Job: the pinion on the motor that turns a palletizing robot's waist. Distances are from the motor's mounting face, along its shaft.

The shaft is 35 across and ends at 79, with a shoulder at 8, a 10 mm key and an M10 thread in its end. The pinion meshes with a 108-tooth spur gear of module 2.5, 26 wide, lying from 56 to 82, at a centre distance of 166.25. Backlash in the mesh should be 0.1 mm; the wheel's teeth are cut 0.05 thin for half of it.

A 70 × 90 × 10 shaft seal sits in the housing from 10 to 20 and keeps the gear grease from the motor. The pinion has to run in it, and goes in and out through it with the motor. Round the teeth the housing leaves 82.

Peak torque is 88 N m, speed about 2,560 rpm, reversing all day. We need 200 a year.

The centre distance leaves 2 × 166.25 / 2.5 - 108 = 25 teeth. Their tips are 67.5 across, so they pass under the seal's 70 lip when the motor is drawn, and a 70 land behind them runs in the seal.

At the peak the teeth carry 88 / 0.03125 = 2.8 kN, which bends them to about 120 MPa. Constant reversing and wear call for a hard flank, so I use 16MnCr5, turned, broached and hobbed, then case-hardened and ground in the bore, on the land and on the flanks.

The teeth are 28 wide and cover the wheel with 2 to spare. A groove 20 long and 54 across lets the hob run out before the land. Over the keyway it still leaves more than 5 mm of steel. The flanks have to be ground with a small form wheel, 70 across at most: one of 200 would need 36 of run-out and cut into the land.

The pinion ends at 82, 3 beyond the shaft, so a washer under the M10 screw clamps it against the shoulder and not against the shaft's end.

The keyway is open from end to end for the broach, and left so it would lead grease past the seal to the motor. The washer closes it. The keyway's corners lie 42.8 across, and the flat of a 44 washer with 0.6 chamfers would end level with them, so I ask the washer's designer for 50 across. That covers them by 3 mm within its chamfer, and bears on whole steel, as the teeth's roots lie 56 across. It is fitted with sealing compound under it and under the screw's head.

The part in FreeCAD (millimetres):

```python
"""Waist pinion."""

import math
import FreeCAD as App
import Part
from FreeCAD import Vector

AXIS = Vector(0, 0, 1)


def polar(radius, angle, z=0):
    return Vector(radius * math.cos(math.radians(angle)), radius * math.sin(math.radians(angle)), z)


DECK = (464, 484)
MODULE = 2.5
PINION_TEETH = 25
BACKLASH = 0.05
WHEEL_Z = 404
WHEEL_WIDTH = 26
SHAFT_D, KEY_WIDTH = 35, 10  # the waist's motor


def spun(points, angle=0):
    """A solid of revolution about z, from (radius, z) corners; its seam is at the angle."""
    corners = [polar(r, angle, z) for r, z in points]
    return Part.Face(Part.makePolygon(corners + corners[:1])).revolve(Vector(0, 0, 0), AXIS, 360)


J1_FACE, J1_SEAL = DECK[1] + 2, (70, 90, 10)
SHAFT_SHOULDER, PINION_FOOT, PINION_WIDTH = -8, WHEEL_Z - J1_FACE, WHEEL_WIDTH + 2  # from the motor's face
RUN_OUT = (PINION_FOOT + PINION_WIDTH, PINION_FOOT + PINION_WIDTH + 20)  # for the hob
RUN_OUT_D = 54
EDGE, SEAL_EDGE = 0.6, 1.5  # chamfers
KEYWAY_DEPTH = 3.3  # DIN 6885, in the hub


def turned():
    tip_r, seal_r, bore_r = MODULE * (PINION_TEETH + 2) / 2, J1_SEAL[0] / 2, SHAFT_D / 2
    step = seal_r - tip_r
    outside = spun([
        (0, PINION_FOOT),
        (tip_r - EDGE, PINION_FOOT),
        (tip_r, PINION_FOOT + EDGE),
        (tip_r, RUN_OUT[0]),
        (RUN_OUT_D / 2, RUN_OUT[0]),
        (RUN_OUT_D / 2, RUN_OUT[1]),
        (tip_r, RUN_OUT[1]),
        (seal_r, RUN_OUT[1] + step),
        (seal_r, SHAFT_SHOULDER - SEAL_EDGE),
        (seal_r - SEAL_EDGE, SHAFT_SHOULDER),
        (0, SHAFT_SHOULDER),
    ], 180)  # seam in a tooth gap
    inside = spun([
        (0, PINION_FOOT),
        (bore_r + EDGE, PINION_FOOT),
        (bore_r, PINION_FOOT + EDGE),
        (bore_r, SHAFT_SHOULDER - EDGE),
        (bore_r + EDGE, SHAFT_SHOULDER),
        (0, SHAFT_SHOULDER),
    ])  # seam in the keyway
    return outside.cut(inside)


def tooth_gaps(teeth, z0, z1):
    """The gaps between involute teeth of 20 degrees, with a tooth on +x."""
    pitch_r = MODULE * teeth / 2
    base_r, root_r, tip_r = pitch_r * math.cos(math.radians(20)), pitch_r - 1.25 * MODULE, pitch_r + MODULE + 0.3

    def involute(r):
        pressure = math.acos(min(base_r / r, 1))
        return math.tan(pressure) - pressure

    def half_gap(r):
        return math.degrees((math.pi * MODULE / 2 + BACKLASH) / (2 * pitch_r) + involute(r) - involute(pitch_r))

    start = max(base_r, root_r)
    right, left = [[polar(r, side * half_gap(r), z0) for r in (start, (start + tip_r) / 2, tip_r)] for side in (-1, 1)]
    roots = [polar(root_r, side * half_gap(start), z0) for side in (-1, 1)]
    edges = [
        Part.Arc(*right),
        Part.LineSegment(right[2], left[2]),
        Part.Arc(left[2], left[1], left[0]),
        Part.LineSegment(left[0], roots[1]),
        Part.LineSegment(roots[1], roots[0]),
        Part.LineSegment(roots[0], right[0]),
    ]
    gap = Part.Face(Part.Wire([edge.toShape() for edge in edges])).extrude(Vector(0, 0, z1 - z0))
    return [gap.rotated(Vector(0, 0, 0), AXIS, 360 * (k + 0.5) / teeth) for k in range(teeth)]


def keyway(z0, z1):
    return Part.makeBox(SHAFT_D / 2 + KEYWAY_DEPTH, KEY_WIDTH, z1 - z0, Vector(0, -KEY_WIDTH / 2, z0))


pinion = turned()
pinion = pinion.cut(tooth_gaps(PINION_TEETH, PINION_FOOT - 1, PINION_FOOT + PINION_WIDTH + 1))
pinion = pinion.cut(keyway(PINION_FOOT - 1, 0))  # open for the broach; the end washer, 50 across, seals it

result = pinion
Part.show(result)
```
